Three of these beams carry a roller conveyor on top of a mobile robot, so 600 are needed a year.

Datum: the middle of the beam's underside. Distances are across the robot.
- Ends: an 8 mm end plate goes on each end and meets a side beam at 538 mm.
- Supports: 40 mm square posts at ±248 mm, each with an M12 thread in its top. The M12 cap screws have 18 mm heads and go in from above.
- On two of the three beams, guide pins with 13.8 mm spigots hang at ±295 mm, and lifting lugs stand at ±320 mm.
- An M4 screw enters the top at -493 mm, to hold a chain tray.
- Height: at the left end the tray lies on the beam, and leaves it 42 mm.
- Load: up to 5.5 kN down at each side beam, when a pallet tips over the last roller.

The ends overhang the posts by 290 mm, so 5.5 kN gives 1,595 N m at the screw holes. The tray limits the height, so I use 60 x 40 mm hollow section laid flat, with a 4 mm wall.

The screws decide the steel. Each needs a 22 mm hole in the top wall for its head and a 14 mm hole in the bottom wall for its shank. What is left there has a section modulus of about 5,490 mm³, and the stress is 291 MPa. S235 would yield; S355 keeps a margin of 1.2. With its head inside the tube, the screw clamps only the lower wall and can't crush the section.

The tube is sawn to 1,060 mm, which leaves room for both end plates. All three beams get the same holes, guide pin holes included, so that one drilling jig and one stock item serve every place.

CAD program (CadQuery, mm):

```python
"""Cross member. y runs across the robot, with the left at -y; the origin is the tube's centre, 20 mm above the middle of its underside."""

import cadquery as cq

PLATE = 6
WEB_Y = 222
WEB_OUT = WEB_Y + PLATE
DECK_POST = 40
DECK_POST_Y = WEB_OUT + DECK_POST / 2
LANE_Y = 538  # the beams' inner faces
CROSS_W = 60
CROSS_H = 40
CROSS_WALL = 4
CROSS_PLATE_T = 8
CROSS_L, CROSS_HOLES = 2 * (LANE_Y - CROSS_PLATE_T), (14, 22)  # for the screw, and for its head
GUIDE_Y = 295
TRAY_SCREW_Y = -493
SIDES = (-1, 1)


def make_cross_member():
    bore = (
        cq.Workplane("XY")
        .box(CROSS_W - 2 * CROSS_WALL, CROSS_L, CROSS_H - 2 * CROSS_WALL)
        .edges("|Y")
        .fillet(CROSS_WALL)
    )
    top = cq.Workplane("XY", origin=(0, 0, CROSS_H / 2))
    underside = cq.Workplane("YX", origin=(0, 0, -CROSS_H / 2))
    return (
        cq.Workplane("XY")
        .box(CROSS_W, CROSS_L, CROSS_H)
        .edges("|Y")
        .fillet(2 * CROSS_WALL)
        .cut(bore)
        .copyWorkplane(top)
        .pushPoints([(0, s * DECK_POST_Y) for s in SIDES])
        .cboreHole(CROSS_HOLES[0], CROSS_HOLES[1], CROSS_H / 2)
        .copyWorkplane(underside)
        .pushPoints([(s * GUIDE_Y, 0) for s in SIDES])
        .hole(CROSS_HOLES[0], CROSS_WALL)
        .copyWorkplane(top)
        .pushPoints([(0, TRAY_SCREW_Y)])
        .hole(4, CROSS_WALL)
    )


result = make_cross_member()
```
